A robot's thigh is built from two side plates with a cross-frame between them. The servos drive the far plate; this one runs free on bearings.

1. Two flanged ball bearings, 10 mm outside diameter with 11.6 mm flanges, sit 80 mm apart and are pressed in from the outer face. Datum: the hip bearing, x toward the knee.
2. The cross-frame lies against the inner face, with M2.5 threads at x = 15, 40 and 65 on the line between the bearings.
3. The knee bearing brings up to 56 N across the plate, in its plane.
4. A 3 mm lead is tied along the outer face at x = 20 and 60. It runs 4.5 mm off the line between the bearings, beside the screw heads.
5. The plate moves with every step, so it should be light.
6. Thirty are needed a year, for dry indoor use.

Everything here lies in one plane, so a flat laser-cut plate does the job: 2 mm 6061-T6, anodised. Both bearing seats are reamed to 9.99 mm in one jig, because their 80 mm spacing must match the plate on the driven side. The seats stay free of anodising.

The ends are 11 mm in radius, which leaves 6 mm of metal round each bearing. Between them the plate narrows to 18 mm.

Beyond the last screw the knee end is a short cantilever: 56 N × 15 mm = 0.84 N m. At that screw, with its hole taken off, the section modulus is 108 mm³, so the stress is about 8 MPa. That leaves room to save weight. Four long windows are cut out between the outer screws, where the cross-frame shares the load, with edge strips of 2.8 mm and a 5 mm middle rib. Round each screw the metal is left solid to a radius of 3.4 mm, so the screw head has a full seat.

The lead sets the windows' length. It covers 3 to 6 mm from the centre line and they are open from 2.5 to 6.2 mm, so under a tie a window would let the lead be pulled in and against the cut edges. The windows are therefore 15.5 mm long, from x = 23 to 38.5 and from 41.5 to 57, and end 3 mm short of the middle of each tie. Windows of 25.5 mm, out to x = 13 and 67, would save less than 1 g more and leave the lead without a seat at both ties.

CAD program (CadQuery, mm):

```python
"""Thigh idler plate."""

import cadquery as cq

THIGH = 80
SHEET = 2
CLEAR = 2.9
EDGE_BREAK = 0.3
BEARING_SEAT = 9.99
EYE_R = 11
THIGH_W = 18
LADDER_SCREWS = (15, 40, 65)
THIGH_WINDOW = (15.5, 3.7)  # ends short of the ties at x = 20 and 60, where the lead needs a seat
THIGH_WINDOW_PITCH = (18.5, 8.7)


def thigh_blank():
    windows = (
        cq.Workplane("XY", origin=(THIGH / 2, 0, 0))
        .rarray(*THIGH_WINDOW_PITCH, 2, 2)
        .rect(*THIGH_WINDOW)
        .extrude(SHEET)
        .edges("|Z")
        .fillet(1.5)
    )
    return (
        cq.Workplane("XY")
        .moveTo(THIGH / 2, 0)
        .rect(THIGH, THIGH_W)
        .extrude(SHEET)
        .pushPoints([(0, 0), (THIGH, 0)])
        .circle(EYE_R)
        .extrude(SHEET)
        .edges("|Z")
        .edges(cq.selectors.BoxSelector((1, -EYE_R, -1), (THIGH - 1, EYE_R, SHEET + 1)))
        .fillet(10)
        .cut(windows)
        .faces(">Z")
        .workplane(origin=(0, 0, 0))
        .pushPoints([(x, 0) for x in LADDER_SCREWS])
        .hole(CLEAR)
    )


result = (
    thigh_blank()
    .faces(">Z")
    .workplane(origin=(0, 0, 0))
    .pushPoints([(0, 0), (THIGH, 0)])
    .cskHole(BEARING_SEAT, BEARING_SEAT + 2 * EDGE_BREAK, 90)
)
```
